A motor's resolver housing needs a lid that can stay on while a fitter turns the shaft by hand. Datum: the housing's rim and the shaft's axis; depths run rearward.

- Rim: a four-lobed star, 154 mm across, recessed to 52 mm from both centre lines between the lobes. Its opening is 146 mm across the flats.
- Gasket on the rim: FKM, 1.5 mm thick, to be squeezed by a fifth, with 7.2 mm holes at the screws.
- Four M4 x 16 screws into the housing at (64.5, -32) and its quarter turns.
- The shaft ends 1.5 mm behind the rim. A socket reaches it through the opening of an M25 x 1.5 plug, which has a 31 mm head 4 mm thick and a thread 5.5 mm long. The plug must not touch the turning shaft.
- Nothing may stand proud of the lid, and the lid may reach 13 mm behind the rim.
- IP64; 6,000 a year.

The lid is a die casting in A380 with a 3 mm back. Its screw holes are cored, so only the plug's seat and thread need machining.

Rubber alone would leave the squeeze to the fitter's wrench. Four cast lands, 1.2 mm high, pass through the gasket's holes and stop on the rim, which takes the 1.5 mm gasket down by a fifth. Four tongues reach 2.5 mm into the opening and centre the lid with about 0.4 mm of play.

The plug sits in a 32 mm counterbore, 4 mm deep, so its head is flush. A boss behind it gives 7 mm of thread. With the lid's back at 13 mm, the plug's inner end stays 2 mm off the shaft. The M4 heads lie 1 mm below the surface.

The part in CadQuery (millimetres):

```python
"""Rear cover. z points forward along the shaft's axis, and x and y are as seen from the front. The housing's rim is at z = -196, so depths behind it run toward -z."""

import math
import cadquery as cq

FILLET = 1.5
BOSS_DRAFT = 3
STAR_HALF, STAR_FLAT, STAR_WAIST, STAR_R = 77, 36, 52, 10
STAR_REAR = -196
GASKET_GAP = 1.2
LAND_D = 7
COVER_FACE = STAR_REAR - GASKET_GAP
COVER_REAR = -209
COVER_WALL = 3
COVER_SCREW_AT = (64.5, -32)
COVER_SCREW_SEAT = -204
COVER_POCKET_AT = (72, -27.5)  # cores out the screw boss
TONGUE_W = 14
PLUG_D = 25
PLUG_HEAD_T = 4
PLUG_SEAT, PLUG_SEAT_D = COVER_REAR + PLUG_HEAD_T, 32
PLUG_BOSS_D, PLUG_BOSS_Z = 37, -198


def tan(degrees):
    return math.tan(math.radians(degrees))


def turned(point, degrees):
    """The point (x, y, ...) turned about z; what follows x and y stays."""
    c, s = math.cos(math.radians(degrees)), math.sin(math.radians(degrees))
    return (point[0] * c - point[1] * s, point[0] * s + point[1] * c, *point[2:])


def fourfold(points):
    return [turned(p, 90 * k) for k in range(4) for p in points]


def outline(corners, z=0):
    """A face at height z through corners (x, y, radius)."""
    points = [cq.Vector(x, y, z) for x, y, _ in corners]
    face = cq.Face.makeFromWires(cq.Wire.makePolygon(points, close=True))
    for radius in sorted({c[2] for c in corners}):
        spots = [c[:2] for c in corners if c[2] == radius]
        face = face.fillet2D(
            radius,
            [v for v in face.Vertices() if any(math.dist(v.toTuple()[:2], s) < 1e-4 for s in spots)],
        )
    return face


def drafted(corners, start, end, angle):
    """A prism through these corners at the height start, which narrows by the draft angle toward the height end."""
    prism = cq.Solid.extrudeLinear(outline(corners, start), cq.Vector(0, 0, end - start), angle)
    return cq.Workplane(obj=prism)


def bar(start, end, width, radius):
    """The corners of a rib or boss that lies along x."""
    return [(start, -width / 2, radius), (end, -width / 2, radius), (end, width / 2, radius), (start, width / 2, radius)]


def core_pin(point, z, d, depth, draft, way=-1):
    """The room that a die's pin leaves, d across at the height z and narrowing to -z, or to +z if way is 1."""
    return cq.Solid.makeCone(d / 2, d / 2 - depth * tan(draft), depth, cq.Vector(*point, z), cq.Vector(0, 0, way))


def star_corners():
    return fourfold([(STAR_HALF, -STAR_FLAT, STAR_R), (STAR_HALF, STAR_FLAT, STAR_R), (STAR_WAIST, STAR_WAIST, 6)])


def star_room_corners():
    """The inside of the resolver housing and the cover at the gasket."""
    half, boss, side, waist = STAR_HALF - 4, COVER_SCREW_AT[0] - 5.5, COVER_SCREW_AT[1] + 5.5, STAR_WAIST - 3.5
    return fourfold([(boss, -41.5, 3), (boss, side, 4.5), (half - 7, side, 3), (half, side + 7, 4), (half, STAR_FLAT - 2.5, STAR_R - 4), (waist, waist, 9)])


COVER_SCREWS = fourfold([COVER_SCREW_AT])


def rear_cover_casting():
    floor, tab = COVER_REAR + COVER_WALL, STAR_HALF - 4.4
    plug_boss = cq.Workplane(
        obj=cq.Solid.makeCone(PLUG_BOSS_D / 2 + 0.5, PLUG_BOSS_D / 2, PLUG_BOSS_Z - floor, cq.Vector(0, 0, floor), cq.Vector(0, 0, 1))
    ).edges(">Z").fillet(1)
    room = (
        drafted(star_room_corners(), COVER_FACE, floor, BOSS_DRAFT + 0.5)
        .cut(plug_boss)
        .faces("<Z").edges().fillet(FILLET)
    )
    cover = (
        drafted(star_corners(), COVER_FACE, COVER_REAR, 1.5)
        .faces("<Z").edges().fillet(3)
        .cut(room)
    )
    # Four tongues enter the housing and centre the cover; four lands stop it
    tongue = drafted(bar(tab - 3, tab + 0.6, TONGUE_W, 1.2), floor - 1, STAR_REAR + 2.5, BOSS_DRAFT).translate((0, -TONGUE_W / 2, 0))
    for k in range(4):
        cover = cover.union(tongue.rotate((0, 0, 0), (0, 0, 1), 90 * k))
    for p in COVER_SCREWS:
        land = cq.Solid.makeCone(LAND_D / 2, LAND_D / 2 - 0.1, GASKET_GAP, cq.Vector(*p, COVER_FACE), cq.Vector(0, 0, 1))
        cover = cover.union(cq.Workplane(obj=land))
    # Cored holes for the screws
    for p in COVER_SCREWS:
        cover = cover.cut(core_pin(p, COVER_REAR, 8.6, COVER_SCREW_SEAT - COVER_REAR, 4.5, way=1))
        cover = cover.cut(core_pin(p, STAR_REAR, 5.2, STAR_REAR - COVER_SCREW_SEAT, 3))
    for p in fourfold([COVER_POCKET_AT]):
        cover = cover.cut(core_pin(p, COVER_FACE, 4, COVER_FACE - floor - 1, 3.6))
    return cover


cover = (
    rear_cover_casting()
    .faces("<Z").workplane(origin=(0, 0, COVER_REAR))  # seat and thread for the plug
    .cboreHole(PLUG_D, PLUG_SEAT_D, PLUG_SEAT - COVER_REAR, PLUG_BOSS_Z - COVER_REAR + 1)
)

result = cover
```
